This finger of a reacher closes on a fixed jaw when a cord is pulled; a spring opens it.

- Datum: the axis of a fixed bush, 4 mm in diameter and 9.6 mm long, between a channel's walls. The channel's floor is 9.8 mm below, its open edges 3 mm above. From 12.5 mm behind the axis a strip covers the channel, its top 3.5 mm above the axis.
- The fixed jaw's gripping face, 9.2 mm wide, runs from 61 to 107 mm ahead, 7 to 9.5 mm up. Beyond it a lip slopes up to 12.3 mm, 112 mm ahead. The tips must meet first.
- The 1.8 mm cord comes off a 6 mm roller, 36.5 mm ahead and 3.5 mm down. On its way to the roller it runs along the channel under the axis, 7.5 mm below it and midway between the walls. It is tied here last, by hand, and pulls 36 N normally and 75 N at worst. At least a quarter of the pull should reach the tip.
- The spring's coil, 11 mm across and 5.2 mm wide, sits round the axis against one wall. One leg slants down to the channel's floor, 16 mm ahead; the other ends in a hook of 1.8 mm mean radius, centred 7.6 mm ahead and 5 mm up.
- Swing: 47°, at least 70 mm at the tips.
- 50,000 a year.

To pass on a quarter of the cord's pull to a tip 107 mm away, the cord must act at least 27 mm from the pivot. A tall elbow lifts it to 29.6 mm, which gives 0.28. The cord passes through a hole in the elbow and is hitched round a horn behind it, where it can be reached last.

At 47° the tip opens 85 mm. The finger arches over the space behind its eight teeth, so the tip lands first.

It is a PP moulding, 9 mm wide. One slide hollows its underside, and five ribs across the hollow stiffen finger and leg against twisting.

The hub is a plate on one side and leaves room for the spring on the other, with a peg for its hook. Thrust faces 16.4 mm across bear on both channel walls with 0.1 mm of play each, so the tip wanders about 1.3 mm. A heel meets the channel's floor at 53° if the jaw is forced open.

CAD program (FreeCAD, mm):

```python
"""Moving jaw, drawn shut. Z runs along the bush's axis, X points back and Y up, so the finger lies at negative X."""

from math import cos, radians, sin, tan
import FreeCAD as App
import Part
from FreeCAD import Vector

DRAFT, FIT_DRAFT, EDGE_R = 1, 0.6, 0.6
WALL = 2.2  # of the hollow mouldings
CORE_ANGLE, CORE_HALF, CORE_REACH = 38, 1.5, 160  # of the slide that hollows the underside
CHANNEL_W, CHANNEL_WALL = 12, 1.2
JAW_PIVOT = (95, 11)
PIVOT_BORE, HUB_D, HUB_HALF = 4.15, 8.2, 4.7
JAW = [(-104, 8.5, 0), (-106, 8.5, 1), (-110.7, 11.2, 0.8), (-99, 23.5, 60), (-51.5, 43, 215), (-0.5, 45.5, 3.5), (-3.3, 37.5, 2.5),
       (7.6, 2.5, 0), (-8.5, 2.5, 0), (-15, 29, 5), (-43, 29.5, 175), (-69.5, 23, 3), (-74.5, 19.5, 3.5)]
JAW_TEETH, JAW_TOOTH_COUNT, JAW_TOOTH_H = [(-79.5, 21.3), (-91.5, 17), (-101.5, 9.5)], 8, 1.3
HORN = [(-3.5, 36, 0), (2, 37, 4), (4, 31, 1), (3, 29.5, 0.8), (1.6, 30.2, 0.6), (1.4, 33.6, 1), (-2.5, 32.5, 0)]
RING_OUT, RING_IN, RING_DEPTH, LONG_EDGE = 8.2, 6, 0.5, 20
KEEPER_AT, KEEPER_R = (-1, 30.5), 0.9  # a pip under the horn keeps the hitch on
JAW_HALF, JAW_PLATE, HORN_HALF = 4.5, 3.4, 2
JAW_MIDDLE = JAW_PLATE - JAW_HALF  # the jaw's origin lies on the back of its hub plate
HEEL_FROM, HEEL_TO = 2.5, 7.3  # a jaw that is forced open stands on the channel floor with this flat
GROOVE_FLOOR = [(-87, 25.8, 30), (-51, 40.4, 200), (-3.5, 42.8, 1), (-5.6, 37, 0), (0, 19, 0)]
GROOVE_RIBS = [(-52, 37.5), (-32, 41), (-14, 42.5), (-4, 33.5), (-2, 26.5)]  # their roots; the cord lies on the fourth
GROOVE_RIB_T, GROOVE_RIB_L = 2.4, 40
LEG_POCKETS, LEG_POCKET_D = [(-5, 9.5), (0.3, 11.8)], 3.6
SPRING_ROOM_R, SPRING_EXIT, RIM_GAP = 6.2, (2.2, 5.6), (222, 290, 360)  # the far rim is open for the spring's legs and the cord
CORD_HOLE = 2.2
CORD_EXIT = (-2.8, 37.7)
WIRE_D = 0.9
COIL_R = 5
JAW_LEG = 6
JAW_LEG_DIP = 15
HOOK_R = 1.8
JAW_FLOOR = JAW_PIVOT[1] - CHANNEL_WALL
HEEL_SWING = 53

ORIGIN, Z_AXIS = Vector(0, 0, 0), Vector(0, 0, 1)


def polar(length, angle):
    return Vector(length * cos(radians(angle)), length * sin(radians(angle)), 0)


def outline(corners):
    """A closed wire through corners (x, y, radius), the last of them sharp."""
    points = [Vector(x, y, 0) for x, y, r in corners]
    edges = []
    at = points[-1]
    for i, (x, y, r) in enumerate(corners[:-1]):
        if r:
            back = (points[i - 1] - points[i]).normalize()
            ahead = (points[i + 1] - points[i]).normalize()
            half = back.getAngle(ahead) / 2
            reach = r / tan(half)
            start, end = points[i] + back * reach, points[i] + ahead * reach
            middle = points[i] + (back + ahead).normalize() * (r / sin(half) - r)
            edges.append(Part.LineSegment(at, start).toShape())
            edges.append(Part.Arc(start, middle, end).toShape())
            at = end
        else:
            edges.append(Part.LineSegment(at, points[i]).toShape())
            at = points[i]
    edges.append(Part.LineSegment(at, points[-1]).toShape())
    return Part.Wire(edges)


def inset(corners, d):
    """Corners of the outline moved inward by d, or outward if d is negative."""
    points = [Vector(x, y, 0) for x, y, r in corners]
    area = sum(points[i - 1].cross(points[i]).z for i in range(len(points)))
    up = Vector(0, 0, 1 if area > 0 else -1)
    moved = []
    for i, (x, y, r) in enumerate(corners):
        before = (points[i] - points[i - 1]).normalize()
        after = (points[i + 1 - len(points)] - points[i]).normalize()
        n1, n2 = up.cross(before), up.cross(after)
        p = points[i] + (n1 + n2) * (d / (1 + n1.dot(n2)))
        convex = before.cross(after).dot(up) > 0
        moved.append((p.x, p.y, (r - d if convex else r + d) if r else 0))
    return moved


def prism(wire, half):
    """A closed wire on the parting plane, extruded by half both up and down."""
    return Part.Face(wire.translated(Vector(0, 0, -half))).extrude(Vector(0, 0, 2 * half))


def drafted(corners, height, angle=DRAFT):
    """An outline on the parting plane, extruded up or down with draft."""
    end = inset(corners, abs(height) * tan(radians(angle)))
    wires = [outline(corners), outline(end).translated(Vector(0, 0, height))]
    return Part.makeLoft(wires, True, True)


def disc(r, height, angle=DRAFT, seam=0):
    """A circle on the parting plane, extruded up or down with draft."""
    end = r - abs(height) * tan(radians(angle))
    radii = (r, end) if height > 0 else (end, r)
    cone = Part.makeCone(*radii, abs(height), Vector(0, 0, min(height, 0)))
    return cone.rotated(ORIGIN, Z_AXIS, seam)


def cored(d, depth):
    """A moulded hole, d at the parting plane and wider toward both faces."""
    return disc(d / 2, depth, -FIT_DRAFT).fuse(disc(d / 2, -depth, -FIT_DRAFT))


def groove(floor):
    """A drafted groove about z = 0, open down and to the left, where its slide leaves."""
    mouth = [Vector(x, y, 0) - polar(CORE_REACH, CORE_ANGLE + lean) for (x, y, r), lean in ((floor[-1], DRAFT), (floor[0], -DRAFT))]
    widest = CORE_HALF + CORE_REACH * tan(radians(DRAFT))
    top = max(y for x, y, r in floor) + CORE_HALF
    section = [(top, -CORE_HALF), (top, CORE_HALF), (top - CORE_REACH, widest), (top - CORE_REACH, -widest)]
    points = [Vector(-2 * CORE_REACH, y, z) for y, z in section]
    slide = Part.Face(Part.makePolygon(points + points[:1])).extrude(Vector(4 * CORE_REACH, 0, 0))
    return prism(outline(floor + [(p.x, p.y, 0) for p in mouth]), 2 * widest).common(slide)


def teeth(roots, count, height):
    """Corners of evenly spaced teeth that stand to the left of a curve through roots."""
    curve, steps = Part.BSplineCurve(), 2 * count
    curve.interpolate([Vector(x, y, 0) for x, y in roots])
    line = curve.toShape()
    corners = []
    for k in range(steps + 1):
        t = line.getParameterByLength(line.Length * k / steps)
        p = line.valueAt(t) + Z_AXIS.cross(line.tangentAt(t)) * (height * (k % 2))
        corners.append((p.x, p.y, 0))
    return corners


def jaw_cores():
    """The groove under the moving jaw and the cord's hole."""
    cord = Part.makeCylinder(CORD_HOLE / 2, 4 * WALL, Vector(-2 * WALL, 0, 0), Vector(1, 0, 0))
    cord = cord.rotated(ORIGIN, Z_AXIS, CORE_ANGLE).translated(Vector(*CORD_EXIT, JAW_MIDDLE))
    return groove(GROOVE_FLOOR).translated(Vector(0, 0, JAW_MIDDLE)).fuse(cord)


def round_long_edges(body, z):
    """Back and throat are rounded at height z, the teeth stay sharp."""
    edges = [e for e in body.Edges if e.Length > LONG_EDGE and abs(e.CenterOfMass.z - z) < 1e-3]
    return body.makeFillet(EDGE_R, edges)


profile = JAW + teeth(JAW_TEETH, JAW_TOOTH_COUNT, JAW_TOOTH_H)
seat = polar(COIL_R + HOOK_R, 90 + JAW_LEG_DIP) - polar(JAW_LEG, JAW_LEG_DIP)  # lies in the spring's hook
heel = [(0, 0, 0), (0, HEEL_FROM - JAW_FLOOR, 0), (HEEL_FROM, -JAW_FLOOR, EDGE_R), (HEEL_TO, -JAW_FLOOR, EDGE_R), (HEEL_TO, 0, 0)]

# ribs across the groove keep finger and leg from twisting
cells = jaw_cores()
rib_end = GROOVE_RIB_T / 2 - GROOVE_RIB_L * tan(radians(FIT_DRAFT))
rib_corners = [(-GROOVE_RIB_T / 2, 0, 0), (GROOVE_RIB_T / 2, 0, 0), (rib_end, GROOVE_RIB_L, 0), (-rib_end, GROOVE_RIB_L, 0)]
rib = prism(outline(rib_corners), CHANNEL_W).rotated(ORIGIN, Z_AXIS, 90 + CORE_ANGLE)
for x, y in GROOVE_RIBS:
    cells = cells.cut(rib.translated(Vector(x, y, 0) + polar(WALL, CORE_ANGLE)))

# Far side: a thrust rim round the spring's room bears on the channel's wall
far = JAW_MIDDLE - HUB_HALF
spring_exit = [(-2 * RING_OUT, SPRING_EXIT[0], 0), (0, SPRING_EXIT[0], 0), (0, SPRING_EXIT[1], 0), (-2 * RING_OUT, SPRING_EXIT[1], 0)]
rim_gap = [(0, 0, 0)] + [(p.x, p.y, 0) for p in (polar(2 * RING_OUT, angle) for angle in RIM_GAP)]
jaw = drafted(profile, far)
jaw = jaw.fuse(disc(RING_OUT, far, seam=-90))  # the seams fall in the rim's gap
jaw = jaw.cut(disc(SPRING_ROOM_R, far, -DRAFT, seam=-90))
jaw = jaw.cut(drafted(spring_exit, far, -DRAFT))
jaw = jaw.cut(drafted(rim_gap, far, -DRAFT))
for x, y in LEG_POCKETS:
    jaw = jaw.cut(disc(LEG_POCKET_D / 2, far, -DRAFT).translated(Vector(x, y, 0)))
jaw = jaw.fuse(disc(HOOK_R - WIRE_D / 2, far, seam=90).translated(seat))
below = Vector(0, 0, JAW_MIDDLE - JAW_HALF - WALL)
jaw = jaw.cut(Part.makeCylinder(CORE_REACH, WALL, below).cut(Part.makeCylinder(RING_OUT, WALL, below)))
jaw = round_long_edges(jaw, JAW_MIDDLE - JAW_HALF)
jaw = jaw.fuse(disc(HUB_D / 2, far))

# Near side, with hub plate, heel and thrust ring
near = JAW_MIDDLE + HUB_HALF
jaw = round_long_edges(jaw.fuse(drafted(profile, JAW_PLATE)), JAW_PLATE)
plate = disc(RING_OUT, near).fuse(drafted(heel, near).rotated(ORIGIN, Z_AXIS, HEEL_SWING))
jaw = jaw.fuse(plate)
jaw = jaw.cut(Part.makeCylinder(RING_IN, RING_DEPTH, Vector(0, 0, near - RING_DEPTH)))
jaw = jaw.cut(cored(PIVOT_BORE, CHANNEL_W))

# Horn for the cord
horn = prism(outline(HORN), HORN_HALF).translated(Vector(0, 0, JAW_MIDDLE))
# drawn downward, the keeper has its seam inside the leg
keeper = Part.makeCylinder(KEEPER_R, 2 * HORN_HALF, Vector(*KEEPER_AT, JAW_MIDDLE + HORN_HALF), Vector(0, 0, -1))
jaw = jaw.fuse(horn).fuse(keeper).cut(cells)

result = jaw.removeSplitter()
Part.show(result)
```
